A dog toy has a dark face strip with two glowing eyes, and I need the eye: 100,000 a year, the same piece left and right.

The strip is 2 mm thick and 6 mm high, and it is bonded into a recess. Each eye shows through a round-ended opening of 15.2 × 2.5 mm, centred 15 mm from the toy's middle. You may relieve the strip's back around it, to half its thickness. Behind the strip, the recess floor has a 15 × 2.3 opening for the light, which comes from two LEDs 7 mm apart and about 6 mm further back.

The face must be flush with the toy's surface. That surface is turned about the toy's long axis: 19 mm radius at the middle, rising along an arc of 156 mm radius. Dogs will lick and bite at it, and it must not come out forwards.

A plain bar glued in its opening could be pulled out by a tooth. So the eye has a flange 0.7 mm wide all round and 1 mm thick, which sits in a relief behind the strip. Once the strip is bonded down, the flange is trapped between it and the recess floor.

The bar in front is 15 × 2.3 mm, which leaves 0.1 mm all round for adhesive. Its face follows the toy's surface and its back follows the strip's, 2 mm deep in all. I mould it in milky cyan PC, which spreads the light of the two LEDs along the bar and stands up to biting.

The shape is symmetrical above and below its centreline, so the same piece turned over fits the other side. The mould parts on the flange and the gate is at the back, so both marks are hidden.

The model, in CadQuery:

```python
"""Eye."""

import cadquery as cq

AXIS_Z = 32  # here only a reach from the toy's long axis to well past its surface
COVER_HALF, COVER_END_R, WAIST_R = 43.75, 25.25, 19
EYE_L, EYE_H, EYE_X = 15, 2.3, 15
STRIP_T = 2
EYE_T = 1
EYE_RIM = 0.7


def waist_body():
    return (
        cq.Workplane("XY")
        .moveTo(-COVER_HALF, 0)
        .lineTo(-COVER_HALF, COVER_END_R)
        .threePointArc((0, WAIST_R), (COVER_HALF, COVER_END_R))
        .lineTo(COVER_HALF, 0)
        .close()
        .revolve(360, (0, 0, 0), (1, 0, 0))
    )


def front_layer(depth):
    """All that lies before a face which follows the cover's front line at this depth."""
    return (
        cq.Workplane("XY")
        .moveTo(-COVER_HALF, depth - COVER_END_R)
        .threePointArc((0, depth - WAIST_R), (COVER_HALF, depth - COVER_END_R))
        .lineTo(COVER_HALF, -AXIS_Z)
        .lineTo(-COVER_HALF, -AXIS_Z)
        .close()
        .extrude(WAIST_R / 2, both=True)
    )


def front_slots(length, height, xs=(0,), grow=0):
    """Round-ended bars that run forward from the axis."""
    return (
        cq.Workplane("XZ")
        .pushPoints([(x, 0) for x in xs])
        .slot2D(length + 2 * grow, height + 2 * grow)
        .extrude(AXIS_Z)
    )


eye = (
    front_slots(EYE_L, EYE_H, (EYE_X,), EYE_RIM)
    .cut(front_layer(EYE_T))
    .union(front_slots(EYE_L, EYE_H, (EYE_X,)))
    .intersect(front_layer(STRIP_T))
    .intersect(waist_body())
)

result = eye
```
